A filled compass bowl weighs 8.7 kg and hangs with its centre of gravity 29 mm below its axes, provided that this weight adds at least 1.5 kg at the bottom; small errors of balance, up to 1.5 degrees including the weight of a filler plug on one side, are to be corrected by moving it sideways from outside. It rests on the flat floor of a spun cover, flat out to 53 mm radius, and an M8 x 20 screw comes up through an 18 mm hole in the 1.2 mm floor, with a 3 mm washer under its head. Drain holes lie at 51.5 mm radius, a membrane above comes down to 46 mm over the floor, nothing may be magnetic, and 300 are needed a year.

The weight should be dense, low and easy to shift. A disc of brass bar, 90 mm across and 32 mm high, weighs about 1.7 kg and leaves 14 mm below the membrane.

The screw can move 5 mm from the middle of its hole. That turns the bowl by 1.7 × 5 / (8.7 × 29) = 0.034, or 1.9 degrees, enough for the 1.5 asked. Even then the disc reaches only 50 mm from the centre, so it stays on the flat floor and the drain holes remain open.

The only machining besides the saw cuts is one M8 hole in the middle of the underside, drilled 24 mm deep. The screw enters 15.8 mm, so it clamps before it reaches the bottom. Slackened, it lets the disc slide; tightened, it holds it by friction. Free-cutting brass C360 comes as bar of this diameter, so nothing needs turning.

The part in FreeCAD (millimetres):

```python
"""Trim weight. It is shifted from outside by its slackened screw until the filled bowl hangs level, and clamped there."""

import FreeCAD as App
import Part
from FreeCAD import Vector

WEIGHT_D = 90
WEIGHT_H = 32
WEIGHT_TAP = 24
WEIGHT_SCREW = (8, 20, 13, 5)

weight = Part.makeCylinder(WEIGHT_D / 2, WEIGHT_H).cut(
    Part.makeCylinder(WEIGHT_SCREW[0] / 2, WEIGHT_TAP)
)

result = weight
Part.show(result)
```
